Cup that encloses a 63 mm dial gauge. Levels are from the stem's axis, plus forward; x and y from the dial's centre.
- Fixed to the stem's back face, level -7.0, by two M3 pan head screws at (±4.7, -15.4). Heads 5.6 x 2.4 mm must not stand out behind.
- The 14 mm square stem leaves downward, and is passed through from inside at a 23 degree slant.
- Window: flange 63 mm across, seated at level 12.4. Its skirt, 59.8 mm across, reaches back to level 7.7. Four ribs, 60.86 mm across, grip the bore. Two lugs, 6 mm wide, at 5 and 185 degrees, reach 30.75 mm radius and catch at level 10.15.
- Inside: works of 27.5 mm radius, no further back than level -6, and a 59 mm dial, 0.5 mm thick, with its back at level 7.
- At most 63 mm across, back no further than level -12.
- No open gap of 1 mm. Workshop air. 50,000 a year.

The rim must spring oval to let the lugs in, then hold them, so I want thin, elastic metal. Mild steel of 0.6 mm does that and draws well. The cup is 62 mm across and 22.8 mm deep, from a blank of about 97 mm. That is a ratio of 1.6, within one draw.

The back stands at level -10.4, and a keyhole-shaped recess, 2.8 mm deep, comes forward to the stem. The 2.4 mm screw heads sink into it. Its sides slope at 40 degrees and its edges are well rounded, so the steel isn't torn.

The stem opening is 14.6 mm wide and 16.4 mm long: at 23 degrees the square needs about 15.8 mm in the curved wall. That leaves 1.8 mm open in front of the stem, but the dial and the window's skirt stand behind it, only 0.2 mm apart. Slots of 6.1 x 2 mm take the lugs, with 0.25 mm beyond the catch for paint and scatter. All holes are pierced after drawing, which would distort them. Black paint stops rust.

The part in build123d (millimetres):

```python
"""Case."""

from math import radians, tan
from build123d import *

SQUARE = 14
SQUARE_CORNER = 0.5
SCREW_HOLES = [(-4.7, -15.4), (4.7, -15.4)]  # dial in front, case behind
M3_CLEAR = 3.4
CASE_R, CASE_CORNER = 31, 3
CASE_T, CASE_BACK, CASE_RIM = 0.6, -10.4, 12.4  # 28 deep with the window
RECESS_DEPTH = -SQUARE / 2 - CASE_T - CASE_BACK
RECESS_R, RECESS_NECK, RECESS_REACH, RECESS_SLOPE = 14.6, 20, 20.8, 40
RECESS_WAIST, RECESS_CORNER, RECESS_BROW, RECESS_FOOT = 7, 2, 4, 1.2
STEM_OPENING, OPENING_LEVEL = (14.6, 16.4), 0.6  # passes the stem at a slant; dial and skirt stand behind its front end, 0.2 apart
SLOT_W, SLOT_H, SLOT_LEVEL, SLOT_ANGLE = 6.1, 2, 9.4, 5  # for the lugs, pierced square to the wall at each side
LUGS = 2


def case_form(inset, rim=CASE_RIM):
    """The room within the case's outer skin (inset 0) or its inner skin (inset CASE_T)."""
    back, floor = CASE_BACK + inset, CASE_BACK + RECESS_DEPTH + inset
    grow = inset * tan(radians(RECESS_SLOPE / 2))
    with BuildPart() as form:
        with BuildSketch(Plane.XY.offset(back)):
            Circle(CASE_R - inset)
        extrude(amount=rim - back)
        fillet(form.edges().sort_by(Axis.Z)[0], CASE_CORNER - inset)
        with BuildSketch(Plane.XY.offset(floor)) as keyhole:
            Circle(RECESS_REACH + grow)
            Rectangle(RECESS_NECK + 2 * grow, CASE_R, align=(Align.CENTER, Align.MAX), mode=Mode.INTERSECT)
            Circle(RECESS_R + grow)
            fillet(keyhole.vertices().group_by(Axis.Y)[1], RECESS_WAIST - grow)
            fillet(keyhole.vertices().group_by(Axis.Y)[0], RECESS_CORNER + grow)
        with BuildPart(mode=Mode.SUBTRACT) as recess:
            extrude(keyhole.sketch, -RECESS_DEPTH)
            draft(recess.faces().filter_by(Plane.XY, reverse=True), Plane.XY.offset(floor), 90 - RECESS_SLOPE)
        fillet(form.faces().filter_by(Plane.XY).sort_by(Axis.Z)[0].inner_wires()[0].edges(), RECESS_BROW - inset)
        fillet(form.faces().filter_by(Plane.XY).sort_by(Axis.Z)[1].edges(), RECESS_FOOT + inset)
    return form.part


with BuildPart() as case:
    add(case_form(0))
    add(case_form(CASE_T), mode=Mode.SUBTRACT)
    with Locations(*SCREW_HOLES):
        Hole(M3_CLEAR / 2)
    with BuildSketch(Plane.XZ.offset(RECESS_REACH + 5)), Locations((0, OPENING_LEVEL)):
        RectangleRounded(*STEM_OPENING, SQUARE_CORNER)
    extrude(amount=CASE_R, mode=Mode.SUBTRACT)
    with PolarLocations(CASE_R, LUGS, SLOT_ANGLE), Locations((0, 0, SLOT_LEVEL)):
        Box(CASE_R, SLOT_W, SLOT_H, mode=Mode.SUBTRACT)

result = case.part
```
